This piece is the floor and back of a trenching bucket, closing the space between two side walls that stand 312 mm apart. The walls will be cut to follow your curve.

Take the mouth line on the lip's inner face as datum. The lip runs back to 92, and cast legs lie on it as far as 32 back. The top plate's underside starts 680 up on the mouth line, leans 6° outward going back, and ends 513 along. The tooth tips swing at 834 mm radius about a bar 791 up and 76 ahead; nothing here may reach outside that circle.

Soil enters with up to 50 kN behind it and must curl up and fall out again, even sticky clay. We want at least 95 litres heaped. Build rate is 600 a year, one in each bucket.

Clay sticks in corners, so the floor and back are one sheet with one large radius and a tangent flat at each end. The outside radius is 467 mm about a centre 467 up and 60 back. The heel then reaches 818 mm from the bar, 16 inside the tips' circle, and the bucket holds about 110 litres heaped.

The sheet is S355, 8 mm thick, laser cut and rolled. If 50 kN of soil spreads over the heel, 312 × 459 mm, the pressure is 0.35 MPa and the hoop stress only about 20 MPa. The thickness is there for wear and dents.

In front, a 10 mm flat lead lies on the lip from 50 back, clear of the cast legs. The lap ends at 92, so it can be welded at both ends. Behind, a 218 mm flat meets the top plate squarely and leaves 9 mm of its underside for an outer fillet.

The model, in CadQuery:

```python
"""Wrapper. Origin on the axis of the roll; the flat back runs along x."""

from math import cos, radians, sin
import cadquery as cq

WIDTH = 356
SIDE_T, CUTTER_T = 10, 12
SHELL_W = WIDTH - 2 * CUTTER_T
INSIDE_W = SHELL_W - 2 * SIDE_T
MOUTH = 680
HEEL_R, HEEL_START = 467, 60
WRAPPER_T, LEAD_L = 8, 10  # the flat lead lies on the lip, which is welded at both ends of the lap
TOP_LEAN = 6
HEEL_SWEEP = 90 + TOP_LEAN
BACK_L = (MOUTH - HEEL_R) * cos(radians(TOP_LEAN)) + HEEL_START * sin(radians(TOP_LEAN))


def polar(r, angle):
    return r * cos(radians(angle)), r * sin(radians(angle))


inner_r = HEEL_R - WRAPPER_T
mid, end = 90 + HEEL_SWEEP / 2, 90 + HEEL_SWEEP
lead = polar(LEAD_L, end + 90)

wrapper = (
    cq.Workplane("XY")
    .moveTo(BACK_L, HEEL_R)
    .lineTo(0, HEEL_R)
    .threePointArc(polar(HEEL_R, mid), polar(HEEL_R, end))
    .line(*lead)
    .line(*polar(-WRAPPER_T, end))
    .line(-lead[0], -lead[1])
    .threePointArc(polar(inner_r, mid), (0, inner_r))
    .lineTo(BACK_L, inner_r)
    .close()
    .extrude(INSIDE_W / 2, both=True)
)

result = wrapper
```
